- Front support wheel of a small floor-cleaning robot. It rolls in a swivelling fork and trails behind the swivel.
- Datum: the axle pin's axis, 11 mm above the floor. The steel pin is 2.93 mm thick and fixed in the fork.
- The fork's slot is 13 mm wide at its mouth and 12.7 mm near its roof. It leaves 11.8 mm ahead of and behind the axis, and 12 mm above it.
- Load: 7 N in use, and 30 N if the whole robot comes down on it.
- Speed 0.25 m/s, on hard floors and rugs, over 5 mm door strips.
- Dust and hair get in, and nobody will oil it.
- 30,000 a year.

The pin's height fixes the diameter at 22 mm. Acetal runs dry on steel, so the wheel needs no bush or oil, and it is injection moulded.

It is 12 mm wide, which leaves 0.3 mm or more at each cheek. The tread is crowned, 22 mm in the middle and 20.2 mm toward the faces, with rounded edges, so that it swivels easily and doesn't mark the floor.

The bore is 3.13 mm, 0.2 over the pin. Only its middle 5.6 mm is straight, and from there it widens to both faces, so each core pin draws out. At 30 N the straight part bears 30 / (2.93 × 5.6) = 1.8 MPa, which is little for acetal.

A solid wheel would sink as it cools. A ring 5 mm deep is therefore cored from each face, which leaves a 2 mm web, a hub of 7 mm and a rim 2.3 to 3.3 mm thick.

The model, in CadQuery:

```python
"""Caster wheel, drawn lying flat: the axle pin's axis is z, and z = 0 is the middle of the width."""

import math
import cadquery as cq

DRAFT, LEAD_IN, SEAT = 0.6, 0.3, 2.8  # a seat is the straight length of a cored bore
SIDES = (1, -1)  # the wheel's two faces, toward +z and -z
PIN_D = 3
RUN = 0.07
PLAY = 0.2
JOURNAL_D = PIN_D - RUN
CASTER_D = 22
CASTER_W = 12


def lean_over(height, lean=DRAFT):
    return height * math.tan(math.radians(lean))


def turned(*corners):
    """The section revolved: drawn in (radius, z) about z."""
    return cq.Workplane("XZ").polyline(corners).close().revolve(360, (0, 0), (0, 1))


radius, half = CASTER_D / 2, CASTER_W / 2
wheel = (
    turned((0, -half), (radius - 0.9, -half), (radius, 0), (radius - 0.9, half), (0, half))
    .faces("|Z")
    .edges()
    .fillet(1.5)
)

# The bore is cored from both faces: a lead-in, a drafted length, then the straight seat.
seat_r = (JOURNAL_D + PLAY) / 2
wide = seat_r + lean_over(half - SEAT)
wheel = wheel.cut(
    turned(
        (0, -half),
        (wide + LEAD_IN, -half),
        (wide, -half + LEAD_IN),
        (seat_r, -SEAT),
        (seat_r, SEAT),
        (wide, half - LEAD_IN),
        (wide + LEAD_IN, half),
        (0, half),
    )
)

# A ring-shaped pocket in each face, narrowing toward its floor
hub_r, rim_r = (PIN_D + 4) / 2, (CASTER_D - 6.4) / 2
lean = lean_over(half - 1, 3)
for side in SIDES:
    wheel = wheel.cut(
        turned(
            (hub_r, side * half),
            (rim_r, side * half),
            (rim_r - lean, side),
            (hub_r + lean, side),
        )
    )

result = wheel
```
